- Task: carry one rubber buffer that ends a lift's downward travel, above a thin sheet deck.
- Datum: x from the robot's middle, along the plate's centre line; z = 0 on the deck.
- Under the 2 mm aluminium deck stand two posts with M6 threads, at x = 130 and 372. An M4 nut in the deck lies at x = 250.
- Buffer: 20 mm wide, 16 mm high, M4 stud 4 mm long, at x = 190. Its top must be at z = 20.
- Load: 500 N down on the buffer, a quarter of the lift's weight and rated thrust.
- Openings in the deck end at x = 76. A hatch begins 43 mm to one side of the centre line.
- Dry, indoors, exposed to scuffs.
- 800 a year.

A 2 mm deck would dent under the buffer, so a strip bridges the two posts and takes the load to them. The buffer is 16 mm high and must end at 20 mm, which sets the thickness at 4 mm. That also suits its 4 mm stud, which screws straight into the strip.

Taken as a beam on two posts 242 mm apart, with 500 N at 60 mm from one, it bends with 500 × 60 × 182 / 242 = 22.6 N m. At the tapped hole 62 mm of the 66 mm width remains: 62 × 4² / 6 = 165 mm³, so 137 MPa. Mild steel yields at 235 MPa; the deck's help is not counted.

It runs from x = 78, just past the openings, to 385. A clearance hole at 250 pins the middle to the deck. The outline is laser-cut, then drilled, tapped and powder-coated.

The model, in CadQuery:

```python
"""Rest plate. Its buffer stops the lift 5 mm under its lowest working place."""

import cadquery as cq

CLEAR = {3: 3.4, 4: 4.5, 5: 5.5, 6: 6.6, 8: 9, 12: 13.5}
POST_XS = (130, 372)
REST_T, REST_W, REST_FROM, REST_TO, REST_SCREW_X, BUFFER_X = 4, 66, 78, 385, 250, 190

plate = (
    cq.Workplane("XY")
    .center((REST_FROM + REST_TO) / 2, 0)
    .rect(REST_TO - REST_FROM, REST_W)
    .extrude(REST_T)
    .edges("|Z")
    .fillet(3)
)

top = cq.Workplane("XY", origin=(0, 0, REST_T))
plate = (
    plate
    .cut(top.pushPoints([(x, 0) for x in POST_XS]).circle(CLEAR[6] / 2).extrude(-REST_T))
    .cut(top.center(REST_SCREW_X, 0).circle(CLEAR[4] / 2).extrude(-REST_T))
    .cut(top.center(BUFFER_X, 0).circle(4 / 2).extrude(-REST_T))
)

result = plate
```
